A servo motor drives the bronze wheel of a rotary table through this worm, 400 a year. Positions are along the worm's axis from the plane that holds the wheel's axis and is square to the worm, positive toward the motor.

- Wheel: 60 teeth, module 2, 20° flanks, axes 80 mm apart, single start, right-hand. Wear is taken up by shifting the worm, with its bearings and motor, up to 6 mm in the negative direction, 0.03 mm per mm. A shift of up to 2 mm the other way opens the mesh.
- Bearing pair, bore 35 mm: 54 to 86 mm, with its spacer. A lock nut M35 × 1.5, 12 mm wide, follows and is tightened hard.
- Shaft seal, 32 mm: 112 to 122 mm.
- Motor shaft, 19 mm: its end is at 98 mm, with a 6 mm key from 102 to 124 mm.
- Far bearing, bore 20 mm: −70 to −58 mm, held by a circlip.
- The room round the thread is 54 mm in diameter.

Loads are 2.45 kN of thrust either way and 7 N m, at up to 3,000 rpm in oil.

The flanks slide on bronze at full motor speed, so they must be hard and smooth. I turn the worm from 31CrMoV9, chase the thread and nitride it. Nitriding distorts little, so the flanks need only polishing, while the journals are ground.

The pitch diameter is 40 mm. The flank leads are 6.18 and 6.38 mm, so the thread thickens toward the motor and a shift closes the play by 0.032 mm per mm. The thread is 44 mm long. After the full 6 mm shift, 16 mm of it still lie on the motor side of the wheel's axis.

A 42 mm shoulder takes the bearing pair's thrust. The motor end is hollow, 19 mm by 35 mm deep, with a keyway and a relief groove where the keyway ends. This saves a coupling. Two flats, 22 mm across, let a spanner hold the worm while the nut is tightened.

The model, in CadQuery:

```python
"""Worm shaft."""

from math import pi, radians, tan
import cadquery as cq

GRIP = 0.02
EDGE = 0.5
RELIEF = 3  # width of the thread relief and of the groove at the keyway's end


class LeadIn(tuple):
    """A step of a turned piece that tapers off to its diameter, for a seal to pass."""


def corners(u, v):
    return [(u, v), (-u, v), (-u, -v), (u, -v)]


def length(steps):
    return sum(long for _, long in steps)


MODULE, TEETH, PRESSURE_ANGLE, CENTRES, BACKLASH = 2, 60, 20, 80, 0.03
WORM_PITCH_D, LEAD, DEDENDUM = 2 * CENTRES - MODULE * TEETH, pi * MODULE, 1.2 * MODULE
LEAD_SPREAD = 0.2  # between the two flanks: the thread thickens toward the motor, so each mm inward takes up 0.032 of backlash
WORM_FACE = 44
WORM_TURNS = 4
MOTOR_SHAFT = 19
MOTOR_SHAFT_L = 35
KEY_W, KEY_DEEP, KEY_L = 6, 2.8, 27
WORM_BEARING_BORE, WORM_BEARING_W = 35, 14
FAR_BEARING_BORE, FAR_BEARING_W = 20, 12
WORM_SEAL_BORE = 32
RETAINER_Y = 54
RIB = 4
RIB_Y = RETAINER_Y + WORM_BEARING_W
NUT_Y = RIB_Y + RIB + WORM_BEARING_W
FAR_BEARING_Y = -70
WORM_START = FAR_BEARING_Y - 6
WORM_OUT = [(FAR_BEARING_BORE + GRIP / 2, 6 + FAR_BEARING_W), (26, 19), (34, 17), (WORM_PITCH_D + 2 * MODULE, WORM_FACE), (34, 26), (42, 6),
            (WORM_BEARING_BORE, 48), (WORM_SEAL_BORE, 22), LeadIn((29, 3))]
FLATS_W, WORM_FLATS, WORM_FLATS_Y = 14, 22, -48  # a spanner holds the worm against its nut
WORM_END = WORM_START + length(WORM_OUT)
WORM_IN = [(0, length(WORM_OUT) - MOTOR_SHAFT_L), (MOTOR_SHAFT, MOTOR_SHAFT_L)]
# grooves: z, width, mouth, root
CLIP_GROOVE = (FAR_BEARING_Y - 1.3, 1.3, FAR_BEARING_BORE + GRIP, 19)  # DIN 471
NUT_RELIEF = (NUT_Y - RELIEF - 0.5, RELIEF, WORM_BEARING_BORE, 32.7)
KEY_RELIEF = (WORM_END - KEY_L - RELIEF, RELIEF, MOTOR_SHAFT, 26)


def spanner_flats(across, z):
    return (
        cq.Workplane("XY", origin=(0, 0, z))
        .pushPoints([(across, 0), (-across, 0)])
        .rect(across, 2 * across)
        .extrude(FLATS_W / 2, both=True)
    )


def contour(steps, side=1, z=0):
    """The (radius, z) line of a stepped outside (side 1) or bore (side -1), with its edges broken."""
    points = []
    for before, step, after in zip([None, *steps], steps, [*steps[1:], None]):
        r, long = step[0] / 2, step[1]
        first, last = (r and long > 2 * EDGE and (not other or type(other) is tuple and side * (r - other[0] / 2) > EDGE) for other in (before, after))
        if type(step) is LeadIn:
            points += [(r, z if first else z + long)]
        else:
            points += [(r - side * EDGE, z), (r, z + EDGE)] if first else [(r, z)]
            points += [(r, z + long - EDGE), (r - side * EDGE, z + long)] if last else [(r, z + long)]
        z += long
    return points


def groove_ring(z, width, mouth, root):
    return (
        cq.Workplane("XZ")
        .moveTo((mouth + root) / 4, z + width / 2)
        .rect(abs(mouth - root) / 2, width)
        .revolve(360, (0, 0, 0), (0, 1, 0))
    )


def flank_lead(side):
    return LEAD - side * LEAD_SPREAD / 2


def flank(side, turn, height):
    """Where a flank of the worm's gap lies along the axis, so many turns from the middle and so high over the pitch line."""
    return turn * flank_lead(side) + side * (LEAD / 4 + BACKLASH / 2 + height * tan(radians(PRESSURE_ANGLE)))


def worm_gap(turn):
    """One turn of the gap between the threads."""
    rails = []
    for height, side in corners(DEDENDUM, 1):
        start, end = flank(side, turn, height), flank(side, turn + 1, height)
        helix = cq.Wire.makeHelix(end - start, end - start, WORM_PITCH_D / 2 + height, cq.Vector(0, 0, start))
        rails.append(helix.Edges()[0])
    walls = [cq.Face.makeRuledSurface(rails[k - 1], rails[k]) for k in range(4)]
    ends = [
        cq.Face.makeFromWires(cq.Wire.makePolygon(points, close=True))
        for points in ([rail.startPoint() for rail in rails], [rail.endPoint() for rail in rails])
    ]
    return cq.Solid.makeSolid(cq.Shell.makeShell(walls + ends))


worm = (
    cq.Workplane("XZ")
    .polyline(contour(WORM_OUT, 1, WORM_START) + contour(WORM_IN, -1, WORM_START)[::-1])
    .close()
    .revolve(360, (0, 0, 0), (0, 1, 0))
)
for groove in (CLIP_GROOVE, NUT_RELIEF, KEY_RELIEF):
    worm = worm.cut(groove_ring(*groove))

keyway = cq.Workplane("XY", origin=(0, 0, WORM_END - KEY_L)).box(
    MOTOR_SHAFT / 2 + KEY_DEEP, KEY_W, KEY_L, centered=(False, True, False)
)
worm = worm.cut(keyway).cut(spanner_flats(WORM_FLATS, WORM_FLATS_Y))

for turn in range(-WORM_TURNS, WORM_TURNS):
    worm = worm.cut(cq.Workplane(obj=worm_gap(turn)))

result = worm
```
